- Forms the back and floor of a weatherproof recess that holds a tractor's sockets and key switch.
- Datum: x from the centre plane, y rearward from the axle, z from the ground.
- Side cheeks stand at x ±127. The top plate's underside is at z 802. The front plate's rear face is at y -352, and its opening starts at z 620.
- Behind: a battery pack, front at y -216.5, top at z 719. Below: electronics up to z 594.
- Two sockets: 45 mm bodies reaching 40 mm back, 62 mm square flanges, four M4 screws on a 50 mm square.
- Key switch: 16 mm body with flats 14 apart, 20 mm bezel.
- Plug forces by hand; rain and snow blow in.
- 25 a year.

Water must run out, and the sockets need a vertical wall above the battery. Both come from one 3 mm S235 sheet with a single bend, welded between the cheeks.

The wall stands at y -234, which leaves 14.5 mm between its rear and the pack. It runs from z 711 to 802, so the 62 mm flanges fit at z 762 and their bodies pass over the battery. From its foot the floor falls forward at 38° towards the edge of the opening, well above the electronics. It ends 0.5 mm short of the front plate's rear face. Left open, that slot would drip water onto the electronics, so an unbroken weld closes it along all 254 mm and runs into the cheeks' seams at both ends. It is ground flush, and water runs out over it, since the opening's edge lies 0.5 mm lower than the floor's. A slot of 2 mm would widen to 3.8 mm at the sheet's underside, where the weld could fall through.

The sockets sit at x 87 and -30, in 46 mm holes. The key switch goes between them at x 28, with 17 mm or more from its bezel to either flange. Its hole repeats the two flats, so turning the key cannot turn the switch.

Eight 5.4 mm holes take clinch nuts, because nobody can hold a loose nut behind a welded pan.

The part in CadQuery (millimetres):

```python
"""Recess pan."""

from math import atan2, cos, pi, sin, tan
import cadquery as cq

CLINCH_HOLE = {4: 5.4, 6: 8.7}
FRONT_Y = -360
FRONT_T = 8
CREASE_Z = 626
TOP_Z = 810
TOP_T = 8
RECESS_HALF, RECESS_Y, RECESS_Z, RECESS_T = 127, -234, 711, 3
OUTLET = (87, 762)
CHARGE_SOCKET = (-30, 762)
KEY_SWITCH = (28, 742)
SOCKET_SPOTS = [(x, y) for x in (-25, 25) for y in (-25, 25)]
BEND_R = 3  # inside radius


def moved(spots, by):
    return [(x + by[0], y + by[1]) for x, y in spots]


RECESS_WALL = cq.Workplane("XZ", origin=(0, RECESS_Y, 0))

# an unbroken weld, ground flush, closes the gap of 0.5 to the front plate
foot = (FRONT_Y + FRONT_T + 0.5, CREASE_Z - 5.5)
inner = (RECESS_Y, RECESS_Z)
top = (RECESS_Y, TOP_Z - TOP_T)
slope = atan2(inner[1] - foot[1], inner[0] - foot[0])
outer = (RECESS_Y + RECESS_T, RECESS_Z - RECESS_T * tan((pi / 2 - slope) / 2))

part = (
    cq.Workplane("YZ")
    .polyline([
        top,
        inner,
        foot,
        (foot[0] + RECESS_T * sin(slope), foot[1] - RECESS_T * cos(slope)),
        outer,
        (top[0] + RECESS_T, top[1]),
    ])
    .close()
    .extrude(RECESS_HALF, both=True)
)
part = part.edges(cq.selectors.NearestToPointSelector((0, *inner))).fillet(BEND_R)
part = part.edges(cq.selectors.NearestToPointSelector((0, *outer))).fillet(BEND_R + RECESS_T)

# two flats keep the switch from turning
key_hole = cq.Sketch().circle(8).rect(14, 20, mode="i")

result = (
    part.copyWorkplane(RECESS_WALL)
    .pushPoints([OUTLET, CHARGE_SOCKET])
    .circle(46 / 2)
    .cutBlind(-RECESS_T)
    .pushPoints(moved(SOCKET_SPOTS, OUTLET) + moved(SOCKET_SPOTS, CHARGE_SOCKET))
    .circle(CLINCH_HOLE[4] / 2)
    .cutBlind(-RECESS_T)
    .pushPoints([KEY_SWITCH])
    .placeSketch(key_hole)
    .cutBlind(-RECESS_T)
)
```
